- Catches ash below a charcoal tray and lets in the fire's air from the front.
- Datum: underside of the firebox floor, middle of the front wall's outer face.
- Slides on two runners whose tops are at 31, with upright guides 394 apart. It passes a front opening 394 wide and 44 high, from 29 to 73.
- The back wall's inner face is 742.5 behind the datum. The tray's underside is at 85.
- Ash falls through slots spread over 325 × 533, centred 372 behind the datum.
- A separate front panel, 410 × 60 with a pull, is fixed to its front. The panel has four air slots, 90 × 8, centred 135 to each side and 7 above and below mid-height, which is at 51.
- Hot ash, dry; emptied daily by hand.
- 300 a year.

A folded pan of 1.5 mm stainless 304, with welded corners, keeps fine ash in and needs no tooling. It measures 390 × 690 × 40. That leaves 2 mm to each guide and 2 mm above and below in the opening, room to grow with the heat.

Its 690 length reaches about 50 mm beyond the last slots at the back, and stops 52 mm short of the back wall. It holds about 10 litres, so a day's ash lies low in it.

The front wall has the same four 90 × 8 slots as the panel, cut by the laser in the flat. Together they pass about 2,800 mm² of air with the drawer shut. They are centred at half the wall's height, so the lower pair starts 9 mm above the underside and a thin layer of ash does not block it.

CAD program (CadQuery, mm):

```python
"""Ash drawer. The origin is the middle of its underside, 345 behind the brief's datum and 31 above it; the front faces -Y."""

import cadquery as cq

SHEET = 1.5
BEND, CORNER_GAP = 2 * SHEET, 0.4
DRAWER_X = 390
DRAWER_Y = 690
DRAWER_H = 40
AIR_SLOT, AIR_PITCH, AIR_COUNT = (90, 8), (270, 14), (2, 2)


def folded(plane, wide, long, height, short):
    """Floor with two bent-up walls, the walls running on past the bends to the corners."""
    outer = wide / 2
    inner = outer - SHEET
    flat = outer - BEND
    section = (
        cq.Workplane(plane)
        .moveTo(-outer, height)
        .lineTo(-outer, BEND)
        .tangentArcPoint((-flat, 0), relative=False)
        .lineTo(flat, 0)
        .tangentArcPoint((outer, BEND), relative=False)
        .lineTo(outer, height)
        .lineTo(inner, height)
        .lineTo(inner, BEND)
        .tangentArcPoint((flat, SHEET), relative=False)
        .lineTo(-flat, SHEET)
        .tangentArcPoint((-inner, BEND), relative=False)
        .lineTo(-inner, height)
        .close()
        .extrude(long / 2 - BEND, both=True)
    )
    wall = (wide - SHEET) / 2
    middle = (BEND + height) / 2
    walls = (
        cq.Workplane(plane)
        .pushPoints([(-wall, middle), (wall, middle)])
        .rect(SHEET, height - BEND)
        .extrude(long / 2 - short, both=True)
    )
    return section.union(walls)


def pan(x, y, height):
    """Sheet pan with welded corners."""
    return folded("XZ", x, y, height, 0).union(
        folded("YZ", y, x, height, SHEET + CORNER_GAP)
    )


air_slots = (
    cq.Workplane("XZ", origin=(0, 0, DRAWER_H / 2))
    .rarray(*AIR_PITCH, *AIR_COUNT)
    .slot2D(*AIR_SLOT)
    .extrude(DRAWER_Y)
)

result = pan(DRAWER_X, DRAWER_Y, DRAWER_H).cut(air_slots)
```
